The front of a drone's camera ball needs a cover that closes the gap round the lens and keeps the glass from being touched. Measured forward from the ball's centre, the 48 mm ball is cut off flat at 17 mm, with a round opening 31.2 mm across and 2 mm deep, and the camera's 13 mm barrel ends at 25.8 mm, with the edge of its 7.2 mm glass 0.8 mm further back. It turns with the camera on motors of 0.006 N m, must not enter a wide-angle picture, and is used in dry weather; plan for 100 a year.

This is a small round shell that must be light, so it is printed in PA12 with a 1.1 mm wall. It continues the ball's 24 mm radius forward from the flat cut.

A lip 30.6 mm across and 0.9 mm thick reaches 2 mm into the opening. It centres the cover with 0.3 mm all round for glue.

In the middle a short tube, 16.5 mm outside, surrounds the barrel with 0.3 mm of clearance. It ends 27 mm from the ball's centre, 1.2 mm ahead of the barrel, so a flat surface touches the tube and not the glass. Printed PA12 can be 0.2 to 0.3 mm off. The ball is printed too, so lip and opening together can use up 0.3 + 0.3 = 0.6 mm across, and the bore alone 0.3 mm. A gap of 0.1 mm all round, 0.2 mm across, could bind at both. With 0.3 mm all round the lip has the 0.6 mm, and the bore keeps 0.3 mm across for a barrel that isn't quite central, so the cover goes on without sanding. It is held flush with the ball while the glue sets.

That rim must stay out of the picture. Its bore opens from 6.8 to 7.3 mm radius in a small chamfer. Seen from the nearest edge of the glass, at 3.6 mm radius and 0.8 mm behind the barrel's end, the rim lies atan((7.3 - 3.6) / (1.2 + 0.8)) = 62° off the axis, or 59.5° where the cover sits 0.3 mm off centre and touches the barrel. It so stays out of a picture up to 119° wide, enough for a normal wide-angle lens. The outer edge is chamfered by 0.3 mm.

CAD program (OpenSCAD, mm):

```openscad
// Lens cap. The origin is the ball's centre, and forward is -Y.

$fn = 192;

PLAY = 0.3;  // all round the barrel, and round the lip in its 31.2 opening
WALL = 0.9;  // the lip's thickness
BALL_R = 24;
LENS_D = 16.5;
LENS_R = 27;
CAP_AT = 17;
BARREL_D = 13;
LIP_D = 30.6;

bore = BARREL_D / 2 + PLAY;

module shell_profile() {
    intersection() {
        difference() {
            circle(BALL_R);
            circle(BALL_R - 1.1);
        }
        translate([bore, -CAP_AT - BALL_R])
            square(BALL_R);
    }
}

module lip_profile() {
    polygon([
        [LIP_D / 2, 2 - CAP_AT],
        [LIP_D / 2 - WALL, 2 - CAP_AT],
        [LIP_D / 2 - WALL, -CAP_AT - 1.2],
        [LIP_D / 2 + 0.5, -CAP_AT],
        [LIP_D / 2, -CAP_AT]
    ]);
}

module lens_profile() {
    polygon([
        [bore, -20],
        [bore, -LENS_R + 0.5],
        [bore + 0.5, -LENS_R],
        [LENS_D / 2 - 0.3, -LENS_R],
        [LENS_D / 2, -LENS_R + 0.3],
        [LENS_D / 2, -20]
    ]);
}

module cap() {
    rotate([-90, 0, 0])
        rotate_extrude()
            union() {
                shell_profile();
                lip_profile();
                lens_profile();
            }
}

cap();
```
